One plastic gear in a toy car's drive needs a fixed axle, 100,000 a year. Measure from the bottom of its hole in the plastic base.

- Base: hole of 7.95 mm, up to 9.6 mm, to grip it for life.
- Gear: from 9.8 to 47.8 mm, turning at up to 590 rpm, greased. Its moulded bore narrows evenly from 8.2 to 7.4 mm.
- Cover: seat of 6.15 mm from 48.0 to 55.5 mm, lowered on last.

When the road wheel jams, for about 3 s, the gear pushes sideways with 750 N at 21.9 mm and 280 N at 41.3 mm. Damp air gets in.

The gear should bear along nearly all of its bore, and that bore is a cone. A straight pin would touch it at one end only, so the shank tapers by 0.6 degrees a side from 8 mm, leaving 0.2 mm of play on diameter. The foot stays straight, 0.05 mm over its hole, for the press fit. A knurl rolled on it, which is not drawn, bites into the base for a lasting grip.

Between base and cover the 750 N push makes 750 × 12.3 × 26.1 / 38.4 = 6.3 N m. The second push adds at most 0.6 N m. On 7.7 mm of diameter that is about 150 MPa, which cold-worked low-carbon steel bears.

At the top a cone of 30 degrees a side steps the pin down to 6 mm, to enter the cover's seat. It is 55 mm long, so it stops 0.5 mm short of the seat's end. Chamfers of 0.4 mm help it into both halves.

Cold heading forms the taper and the step from wire without chips. Zinc plating keeps off rust.

The model, in CadQuery:

```python
"""Pin C."""

import math
import cadquery as cq

WALL = 2
FINE_DRAFT = 0.6  # teeth, journal, gear pins and the bores that run on them


def lean(height, draft):
    return height * math.tan(math.radians(draft))


DECK_Z = 44
THRUST_H = 0.8
THRUST_Z = DECK_Z - WALL - THRUST_H
PIN_D = 8
PIN_STEP = 0.6
PIN_LENGTH = 55
PIN_Z = -6.8
PIN_SEAT_Z = WALL + THRUST_H
PIN_STEP_ANGLE = 30
PIN_CHAMFER = 0.4


def pin_r(z):
    """A pin's radius at a height in the case."""
    return PIN_D / 2 - lean(z - PIN_SEAT_Z, FINE_DRAFT) - (PIN_STEP if z >= THRUST_Z else 0)


def pin_profile():
    """A pin's outline from its foot to its top, as radius and height over the foot."""
    radius, tip_z = PIN_D / 2, PIN_Z + PIN_LENGTH - PIN_CHAMFER
    step = [THRUST_Z - PIN_STEP / lean(1, PIN_STEP_ANGLE), THRUST_Z]
    shank = [(pin_r(z), z - PIN_Z) for z in (PIN_SEAT_Z, *step, tip_z)]
    return [(0, 0), (radius - PIN_CHAMFER, 0), (radius, PIN_CHAMFER), *shank, (pin_r(tip_z) - PIN_CHAMFER, PIN_LENGTH), (0, PIN_LENGTH)]


result = (
    cq.Workplane("XZ")
    .polyline(pin_profile())
    .close()
    .revolve(360, (0, 0, 0), (0, 1, 0))
)
```
